- Stands between a hot wafer chuck and the aluminium arm that carries it, and keeps heat out of the arm. Three support each chuck; 36 a year.
- Datum: the spacer's axis at its lower seat, z up.
- Below, at z 0: a thin steel heat shield on a levelling bush 20 mm across, with flats 17 mm apart. The bush can be screwed up or down.
- Above, at z 20: the chuck's flat underside, at 275 °C. The arm stays near 25 °C.
- An M5 screw runs along the axis and clamps the stack; take 1 kN.
- The chuck must not sink measurably under a bond force of 15 N.
- Cleanroom air, with no outgassing near the wafer.

This part must be stiff, stand 275 °C and conduct badly. Most plastics fail on the first two and metals on the third. Steatite meets all three.

It is a plain ring, 14 mm outside, 5.5 mm inside and 20 mm long. At about 2.5 W/(m K), each passes 2.5 x 130e-6 x 250 / 0.02 = 4 W. Stainless steel of the same size would pass about six times as much.

The end face of 130 mm² sees 1 kN / 130 mm² = 8 MPa, little for a ceramic in compression. Under 15 N the ring shortens by only about 0.02 µm. Its 14 mm diameter sits wholly on the bush, inside the 17 mm flats. The bore leaves 0.25 mm round the M5 screw.

Pressed and fired parts vary in length. I do not grind them, because the levelling bush takes up the difference. Thirty-six a year pay for no press die, so the simple ring should suit one that a supplier already has.

The part in FreeCAD (millimetres):

```python
"""Chuck spacer."""

import FreeCAD as App
import Part
from FreeCAD import Vector

TUBE = 80
BEARER_Z = 460
PAD_T = 12
ISOLATOR_Z = BEARER_Z + TUBE + PAD_T
ISOLATOR_H = 98
GRANITE_T = 250
TABLE_Z = ISOLATOR_Z + ISOLATOR_H + GRANITE_T
SEAT_Z = 1089
PLATE_T = 20
GUIDE_H = 28
STOREY = GUIDE_H + PLATE_T
ARM_T = 25
ARM_Z = TABLE_Z + PLATE_T + 2 * STOREY + ARM_T
SEAT = SEAT_Z - ARM_Z
CHUCK_SIZE = (220, 210, 20)
JACK_Z = (-6, 1.5, 7.5)
SHIELD_T = 0.5
SPACER = (5.5, 14, SEAT - CHUCK_SIZE[2] - JACK_Z[2] - SHIELD_T)


def disc(d, z):
    return Part.makeCylinder(d / 2, max(z) - min(z), Vector(0, 0, min(z)))


def ring(inside, outside, z):
    return disc(outside, z).cut(disc(inside, z))


result = ring(*SPACER[:2], (0, SPACER[2]))
Part.show(result)
```
